A steel piston of 24.7 mm diameter slides 26 mm and turns 90 degrees in an anodised 25 mm bore, and must never touch it, although an offset clamping load presses it sideways with up to 340 N. The part that guides it lies in a groove in the piston, 22.5 mm across at the root and 3.2 mm wide, and has to be fitted over the piston's solid edge. It works in lithium grease between 5 and 60 °C; we use 3,000 a year.

Acetal slides well on greased anodising and is stiff enough for the load: 340 N / (24.9 × 3 mm) = 4.6 MPa. At 3,000 a year the ring is turned from tube and slit, with no mould to pay for.

The outside is 24.9 mm, which leaves 0.05 mm to the bore all round where the piston has 0.15 mm, so the plastic always touches first. The inside matches the groove's root at 22.5 mm, so the load goes straight into the piston through 1.2 mm of plastic. The ring is 3 mm wide and free to move 0.2 mm in its groove.

The slit lets it spring over the piston's edge, which strains the plastic by only about 0.4% on average. Its 1 mm gap also takes up heat: from 20 to 60 °C the ring grows about 0.3 mm around, so the ends do not meet.

CAD program (CadQuery, mm):

```python
"""Wear ring. Split band that guides the piston in the bore."""

import cadquery as cq

BORE = 25
WEAR_W = 3
WEAR_ROOT = 22.5
WEAR_GAP = 1
WEAR_RING = BORE - 0.1

ring = (
    cq.Workplane("XY")
    .circle(WEAR_RING / 2)
    .circle(WEAR_ROOT / 2)
    .extrude(WEAR_W)
)
gap = (
    cq.Workplane("XY")
    .center(0, BORE / 2)
    .rect(WEAR_GAP, BORE / 2)
    .extrude(WEAR_W)
)

result = ring.cut(gap)
```
